Each side of a welding robot's forearm holds a belt drive in an open pocket. One design of cover must close both sides against spatter, dust and knocks, to IP54.

Sizes count from the wrist pulley's axis, x backward along the forearm, y across, heights from the cover's seat:

- Rim: a flat face with round ends of 51 mm radius, centred at x = 0 and 232; the pocket inside has 42 mm radius.
- M4 threads, 11 mm deep, at (−46.5, 0), (−8.1, ±45.8), (96, ±46.5), (222, ±46.5) and (278.5, 0). A gasket 1 mm thick lies under the cover.
- Wrist pulley: Ø37 up to 8 mm high, its Ø22 hub up to 17 mm.
- Motor pulley: 125 mm behind on one side and 200 mm on the other, up to 7 mm high.
- Height outside: 35 mm at most, for access between workpieces.
- 800 a year.

A closed, rounded shell that shrugs off spatter and knocks suggests metal. At 800 a year a sand-casting pattern pays back sooner than a die, so the cover is cast in A356 and only its seat and screw places are machined.

The shell follows the rim, with round ends of 51 mm radius. It is 28 mm high with a 5 mm roof, which leaves 6 mm over the pulley's hub. Since it is the same all along, it covers the motor pulley at 125 or at 200 mm, and its symmetrical screw pattern fits both sides. Sloping flanks give the mould its draft and take off the corners that would catch on work.

The seat is about 12 mm wide, for the gasket and the screws. Eight 10 mm scallops are milled down to lugs 8 mm thick, so that the M4 heads sit square and well below the roof. The wall behind each scallop is still about 3.5 mm thick, so none opens into the drive.

CAD program (OpenSCAD, mm):

```openscad
// Side cover. Here x runs forward from the elbow, so the wrist pulley's axis stands at x = 710; z = 0 is the seat.

$fn = 180;
eps = 0.01;

FORE = 710;  // from the elbow to the wrist pulley's axis, along the forearm
CLEAR = 4.5;  // M4
SPOT = 10;

LUG = 8;
FORK_R = 51;
FORK_BACK = 478;
COVER_SCREW_R = FORK_R - 4.5;
COVER_SCREWS = [
    for (x = [FORK_BACK + 10, (FORK_BACK + FORE) / 2 + 20], y = [-COVER_SCREW_R, COVER_SCREW_R]) [x, y],
    [FORK_BACK - COVER_SCREW_R, 0],
    for (angle = [-80, 0, 80]) [FORE, 0] + polar(COVER_SCREW_R, angle)
];
COVER_H = 28;
BELOW = 2;  // the casting's rough metal under the seat

// Half sections (radius, height, fillet)
COVER_SECTION = [[0, -BELOW], [0, COVER_H], [36, COVER_H, 8], [FORK_R - 1, 13, 12], [FORK_R, -BELOW]];
ROOM_SECTION = [[0, -BELOW], [38.5, -BELOW], [37.5, 15, 8], [31, COVER_H - 5, 6], [0, COVER_H - 5]];

function polar(r, angle) = r * [cos(angle), sin(angle)];
function xy(p) = [p[0], p[1]];
function unit(v) = v / norm(v);

// The fillet of radius r at corner p, between the directions u and v of its sides
function fillet(p, u, v, r, steps = 16) =
    let (
        half = acos(u * v) / 2,
        turn = 180 - 2 * half,
        centre = p + unit(u + v) * r / sin(half),
        from = p + u * r / tan(half) - centre,
        to = p + v * r / tan(half) - centre
    )
    [for (i = [0:steps])
        centre + (from * sin(turn * (1 - i / steps)) + to * sin(turn * i / steps)) / sin(turn)];

// A closed outline's points, from corners (x, y) or (x, y, radius)
function outline(points) =
    let (n = len(points))
    [for (i = [0:n - 1])
        let (
            p = xy(points[i]),
            u = unit(xy(points[(i + n - 1) % n]) - p),
            v = unit(xy(points[(i + 1) % n]) - p)
        )
        each len(points[i]) > 2 ? fillet(p, u, v, points[i][2]) : [p]];

// A half section turned about both ends' axes and carried straight between them
module oblong(section) {
    hull()
        for (x = [FORK_BACK, FORE])
            translate([x, 0, 0])
                rotate_extrude()
                    polygon(outline(section));
}

module cover_casting() {
    difference() {
        oblong(COVER_SECTION);
        translate([0, 0, -eps])
            oblong(ROOM_SECTION);
        // the room's roof stands at its full height
        oblong(ROOM_SECTION);
    }
}

module skim() {
    translate([FORK_BACK - FORK_R - 1, -FORK_R - 1, -BELOW - 1])
        cube([FORE - FORK_BACK + 2 * FORK_R + 2, 2 * FORK_R + 2, BELOW + 1]);
}

module cover_holes() {
    for (p = COVER_SCREWS)
        translate(p) {
            translate([0, 0, LUG])
                cylinder(d = SPOT, h = COVER_H - LUG);
            translate([0, 0, -eps])
                cylinder(d = CLEAR, h = LUG + 2 * eps);
        }
}

difference() {
    oblong(COVER_SECTION);
    oblong(ROOM_SECTION);
    skim();
    cover_holes();
}
```
